The main member of a cart's lift-out handle stands in two sockets, 358 mm apart between centres. Datum: the sockets' rims, 271 mm above the floor.

Each socket is 95 mm deep, and 28.5 mm wide by 27.9 mm fore and aft before painting. At 74 mm below the rim, an M6 lock screw reaches about 6.5 mm into the leg from the cart's side. It must stop the handle lifting out, but take no part in a push. Three crossbars are welded between the legs. The lowest lands on the sockets' rims, which sets how deep the legs go, as the sockets are open below. The topmost ends 989 mm above the rim, so the legs should be straight up to there.

The handle holds back cartons stacked to 1,029 mm above the rim. Each leg takes 220 N, 829 mm above the rim, and 100 N upwards when an end of the cart is lifted. Staff will put it in either way round. It is washed and painted after welding. Two per cart, 6,000 a year.

Bending at the rim decides the tube: 220 N x 829 mm = 182 N·m. A 26.9 x 2 mm tube has a section modulus of 907 mm³, so it sees 201 MPa. S235 would leave little margin, so it is S355. The size also leaves about 1 mm of play in the sockets.

One half-circle bend of 179 mm radius sets the leg spacing and leaves no sharp corner at the top. It starts above the topmost crossbar and ends 1,189 mm above the rim, higher than the cartons.

A 9 mm hole crosses each leg 21 mm from its end. It clears the M6 screw by 1.5 mm all round, so a push does not touch the screw, and it goes through both walls so that either side can face the cart. The ends have 1 mm chamfers to find the sockets, and stay open to drain.

The part in FreeCAD (millimetres):

```python
"""Hoop. Z = 0 is at the legs' lower ends, 95 mm below the sockets' rims.

SOCKET_TOP, HANDLE_TOP, LEG_Z and LOCK_Z are heights above the floor.
"""

import math

import FreeCAD as App
import Part
from FreeCAD import Vector

SOCKET_H = 95
SOCKET_TOP = 271
HOOP_D, HOOP_WALL, HOOP_R, HANDLE_TOP = 26.9, 2, 179, 1460  # 3/4 in pipe size
LEG_CHAMFER = 1
LEG_Z = SOCKET_TOP - SOCKET_H  # the legs fill the sockets' depth
LOCK_Z = 197
LOCK_HOLE = 9
LEG_L = HANDLE_TOP - HOOP_D / 2 - HOOP_R - LEG_Z


def bent_rod(radius):
    legs = [Part.makeCylinder(radius, LEG_L, Vector(0, y, 0)) for y in (-HOOP_R, HOOP_R)]
    section = Part.Face(Part.Wire(Part.makeCircle(radius, Vector(0, -HOOP_R, LEG_L))))
    bend = section.revolve(Vector(0, 0, LEG_L), Vector(-1, 0, 0), 180)
    return bend.multiFuse(legs)


# Its ends are chamfered to find the sockets, and stay open so that the wash drains
hoop = bent_rod(HOOP_D / 2).cut(bent_rod(HOOP_D / 2 - HOOP_WALL))
outer_rims = [
    e
    for e in hoop.Edges
    if abs(e.CenterOfMass.z) < 0.001 and e.Length > math.pi * (HOOP_D - HOOP_WALL)
]
hoop = hoop.makeChamfer(LEG_CHAMFER, outer_rims)

lock_holes = [
    Part.makeCylinder(
        LOCK_HOLE / 2, 2 * HOOP_D, Vector(-HOOP_D, y, LOCK_Z - LEG_Z), Vector(1, 0, 0)
    )
    for y in (-HOOP_R, HOOP_R)
]
hoop = hoop.cut(lock_holes)  # through both walls, so that the handle goes in either way round

result = hoop
Part.show(result)
```
